Four of these bolts clamp the swivelling head of a milling machine to its carrier, and slide round a circular groove when the nuts are eased to tilt it. Taking the underside of the groove's lips as datum, the neck is 13 mm wide and 10 mm deep, and the room behind it 22 mm wide and 9 mm high at 68 mm radius, reached through one 29 mm round opening; the head's 13 mm holes end at a seat 142 mm in front of the datum, where an M12 nut on a 2.5 mm washer is tightened from outside. Together they must hold 0.86 kN m by friction between iron faces, among chips and dust, and the yearly need is 10,000.

Friction has to carry the whole moment, and at some tilts one head lies at the round opening and can't grip. So three bolts must do: 860 N m / (3 x 0.15 x 0.068 m) = 28 kN a bolt. Tightened to 40 kN, an M12 thread sees 40,000 / 84.3 mm² = 474 MPa, so the bolt is hardened to class 8.8, which yields at 640.

At 10,000 a year it pays to head the bolt cold from wire and roll the thread: hardly any steel is wasted.

The head is 18 x 20 mm. Across its rounded corners it measures about 25 mm, so it passes the 29 mm opening but jams in the 22 mm groove before it can turn with the nut. It is 8 mm high, which leaves 1 mm to slide; shear round the shank is 40,000 / (π x 12 x 8) = 133 MPa.

The shank is 158 mm long: 142 to the seat, 2.5 for the washer, 10.8 for the nut and 2.7 to spare. The last 28 mm are threaded, so the thread starts well below the washer.

The model, in OpenSCAD:

```openscad
// T bolt.

$fn = 96;

HEAD_BACK = -80;
HEAD_FRONT = 52;
T_BOLT_L = HEAD_FRONT - HEAD_BACK + 26;
T_BOLT_HEAD = [18, 20, 8];

// A box centred on z, from z = start up, whose upright edges have the radius r.
module block(size, start, r) {
    translate([0, 0, start])
        linear_extrude(size[2])
            offset(r)
                square([size[0] - 2 * r, size[1] - 2 * r], center = true);
}

// A shaft along z from start to end, with both ends chamfered.
module shaft(d, start, end, edge = 0.5) {
    rotate_extrude()
        polygon([
            [0, start],
            [d / 2 - edge, start],
            [d / 2, start + edge],
            [d / 2, end - edge],
            [d / 2 - edge, end],
            [0, end]
        ]);
}

module t_bolt() {
    union() {
        shaft(12, -1, T_BOLT_L);
        block(T_BOLT_HEAD, -T_BOLT_HEAD[2], 2);
    }
}

t_bolt();
```
